The rack turns a bathroom scale's dial. Origin: pinion axis at the rack's mid-plane; x towards the rack, y forward. Positions are at zero load.

- Pinion: module 0.5, 12 teeth, rack pitch line at x = 3.15.
- Travel: 18.85 mm forward at full load, 21.4 at overload, 5.5 back on rebound.
- Guide windows 1.9 mm high at y = −58 and 8, open from x = 2.25 to 6.7; the rear one reaches x = −7.4. The rack enters from behind.
- A rounded crank toe, x = −6 to 6, pushes forward at y = −125.3. It rises and falls between z = −7 and −3.2, which it reaches at full rebound.
- Springs: 1.3 N forward, hooked at (9, −116.3); 1.9 N back, hooked at (0, −94).
- A rubber buffer, x = −7.4 to 0.6, faces forward at y = −43.5 and must be met after 2.5 mm of rebound.

Walls stand at x = ±12.8, the floor at z = −12.8. Rebound puts about 20 N on the teeth. Greased; 100,000 a year.

I stamp and bend it from 1.5 mm C45 strip, which slides in the 1.9 mm windows. The body is 3.85 mm wide, from x = 2.65 to 6.5.

The tooth gaps are only 0.37 mm wide at the root, far too thin for a punch through 1.5 mm steel, so the teeth are cut afterwards in a fixture. The 27 gaps cover the whole travel, rebound included. With 20 N at its tip, a tooth sees about 62 MPa at the root, so the strip stays unhardened.

Because the toe rises and falls, the tail is bent down 9 mm to give it an upright face with 6 mm of flat. The flat starts at z = −3, and from zero to overload the toe stays below −4.5, so contact stays on it and the rack follows the toe's forward movement exactly. At full rebound only 0.2 mm is to spare, and play in the windows can let the tail hang 0.6 mm low. The toe then bears on the start of the bend, which shifts the rack by less than 0.05 mm, and no weight is read there.

Two side lugs have 1.8 mm eyes for the springs. The forward pull acts beyond the rack's back and so swings the teeth into mesh. A third lug, reaching to x = −7, meets the buffer and still passes the rear window. The rack is tumbled and zinc plated.

The part in CadQuery (millimetres):

```python
"""Rack, at zero load. The pinion's axis, the brief's origin, is at y = 50 (DIAL_Y) here; x and z are the brief's."""

from math import pi, radians, tan
import cadquery as cq

DIAL_Y = 50
MODULE, TEETH, SHIFT, BACKLASH = 0.5, 12, 0.3, 0.04
PITCH_R = MODULE * TEETH / 2
BRIDGE_T = 1
BRIDGE_LEGS = (-8, 58)
CRANK_Y = -68
CURL_R = 2.1
STROKE = 2 * pi * PITCH_R
RACK_T = 1.5
RACK_BACK = 6.5
RACK_GAPS = 27
GAPS_BEHIND = 19
TAIL_DROP, TAIL_BEND = 9, 1.5 * RACK_T  # the rack's tail is bent down, and the crank's toe rises and falls on its flat face
RACK_LINE, TAIL_Y = PITCH_R + SHIFT * MODULE, CRANK_Y - STROKE / 2 + CURL_R
RACK_TIP, LUG_X, EYE_D = RACK_LINE - MODULE, -7, 1.8
BUFFER_Y = BRIDGE_LEGS[0] + BRIDGE_T / 2
BUFFER_L = 14
BUFFER_GAP = 2.5
PULL_X = 9
PULL_Y = TAIL_Y + 9
LINK_Y = -44


def profile(points, t):
    """A plate, t thick about XY, through the corners (x, y) or (x, y, radius)."""
    plate = cq.Workplane("XY").polyline([p[:2] for p in points]).close().extrude(t / 2, both=True)
    for x, y, r in (p for p in points if len(p) == 3):
        plate = plate.edges("|Z").edges(cq.selectors.NearestToPointSelector((x, y, 0))).fillet(r)
    return plate


LUG_Y, RACK_END, TAIL_ROOT = BUFFER_Y + BUFFER_L + BUFFER_GAP, BRIDGE_LEGS[1] + 12, PULL_Y - 4.8
RACK_OUTLINE = [(RACK_BACK, RACK_END, 1), (RACK_TIP, RACK_END, 1), (RACK_TIP, LUG_Y + 5, 1), (LUG_X, LUG_Y + 5, 1), (LUG_X, LUG_Y, 1), (RACK_TIP, LUG_Y, 0.75),
                (RACK_TIP, LINK_Y + 4, 1), (-3, LINK_Y + 4, 2), (-3, LINK_Y - 2, 1), (RACK_TIP, LINK_Y - 2, 0.75), (RACK_TIP, TAIL_ROOT), (RACK_BACK, TAIL_ROOT),
                (RACK_BACK, PULL_Y - 4, 0.75), (PULL_X + 2.6, PULL_Y - 4, 2), (PULL_X + 2.6, PULL_Y + 2, 1), (RACK_BACK, PULL_Y + 2, 0.75)]
FIRST_GAP = DIAL_Y - GAPS_BEHIND * pi * MODULE
toothed = True

gap = lambda depth: pi * MODULE / 4 + BACKLASH / 2 - depth * tan(radians(20))
rack = (
    profile(RACK_OUTLINE, RACK_T)
    .faces(">Z").workplane(origin=(0, 0, 0))
    .pushPoints([(PULL_X, PULL_Y - EYE_D / 2), (0, LINK_Y + EYE_D / 2)])
    .hole(EYE_D)
)
if toothed:
    corners = [(d, s * gap(d)) for d, s in ((-MODULE, -1), (1.25 * MODULE, -1), (1.25 * MODULE, 1), (-MODULE, 1))]
    gaps = (
        cq.Sketch()
        .push([(RACK_LINE, FIRST_GAP + k * pi * MODULE) for k in range(RACK_GAPS)])
        .polygon(corners + corners[:1])
    )
    rack = rack.cut(cq.Workplane("XY").placeSketch(gaps).extrude(RACK_T, both=True))

# the tail
TAIL_X = (RACK_TIP + RACK_BACK) / 2
tail = (
    cq.Workplane("YZ", origin=(RACK_TIP, 0, 0))
    .polyline([(TAIL_ROOT, RACK_T / 2), (TAIL_Y, RACK_T / 2), (TAIL_Y, -TAIL_DROP),
               (TAIL_Y + RACK_T, -TAIL_DROP), (TAIL_Y + RACK_T, -RACK_T / 2), (TAIL_ROOT, -RACK_T / 2)])
    .close()
    .extrude(RACK_BACK - RACK_TIP)
    .edges("|X").edges(cq.selectors.NearestToPointSelector((TAIL_X, TAIL_Y, RACK_T / 2)))
    .fillet(TAIL_BEND + RACK_T)
    .edges("|X").edges(cq.selectors.NearestToPointSelector((TAIL_X, TAIL_Y + RACK_T, -RACK_T / 2)))
    .fillet(TAIL_BEND)
    .faces("<Z").edges("|Y").fillet(RACK_T / 2)
)

result = rack.union(tail)
```
